In a drone's outrunner motor the propeller is bolted straight to the rotating bell, so the shaft only has to centre the bell and hold it axially against 380 N of thrust. From the mounting face, two bearings of 15 mm bore and 9 mm width start at z = 6 and 28.5, the bell's 14.97 mm bore runs from z = 37.5 to 50, and above it the propeller's adapter has a centring recess 20 mm across and 3.5 mm deep. Below the lower bearing come a 0.5 mm shim and a standard circlip for 15 mm shafts, 1 mm thick; the motor runs outdoors, and 800 shafts are made a year.

No drive torque passes through this shaft, so bearing fits and axial hold decide its shape. It is turned from 420 stainless steel, then hardened and ground to 15.01 mm: a light press in the bearings and a firmer one in the bell. The steel resists rust without plating, which would spoil the fit.

At the top a 3 mm head, 19.94 mm across, bears on the bell, so thrust can't pull the bell off. The same head centres the propeller's adapter. Hardening warps the turned part a little, so shank, shoulder and head are then ground in one setting, between small centre holes in the two ends (not modelled); that makes the propeller run true to the bearings.

At the other end the circlip sits in a groove of 14.3 mm diameter, 1.1 mm wide. Its shoulder has π/4 × (15² − 14.3²) = 16 mm², so 380 N gives 24 MPa. Two millimetres of shaft remain beyond the groove to back it. Overall length is 50.5 mm.

CAD program (OpenSCAD, mm):

```openscad
// Motor shaft.

$fn = 96;

MOTOR_H = 50;
SHAFT_D = 15;
BEARING_ZS = [6, 28.5];
HEAD_D = 20;
HEAD_T = 3;
SHIM_T = 0.5;
SHAFT_CLIP = [14.3, 1, 1.1];  // DIN 471 for 15: groove diameter, thickness, groove width
CLIP_Z = BEARING_ZS[0] - SHIM_T - SHAFT_CLIP[1];
SHAFT_Z = CLIP_Z - 2;
SHAFT_OUTSIDE = [
    [SHAFT_D / 2 - 0.5, SHAFT_Z],
    [SHAFT_D / 2 + 0.005, SHAFT_Z + 0.8],
    [SHAFT_D / 2 + 0.005, MOTOR_H],
    [HEAD_D / 2 - 0.03, MOTOR_H],
    [HEAD_D / 2 - 0.03, MOTOR_H + HEAD_T - 0.5],
    [HEAD_D / 2 - 0.5, MOTOR_H + HEAD_T]
];

// Revolves (radius, z) corners about z.
module turn(profile) {
    rotate_extrude()
        polygon(profile);
}

module ring(outside, inside, length, z = 0) {
    translate([0, 0, z])
        linear_extrude(length)
            difference() {
                circle(d = outside);
                circle(d = inside);
            }
}

difference() {
    turn(concat([[0, SHAFT_Z]], SHAFT_OUTSIDE, [[0, MOTOR_H + HEAD_T]]));
    ring(HEAD_D, SHAFT_CLIP[0], SHAFT_CLIP[2], CLIP_Z);
}
```
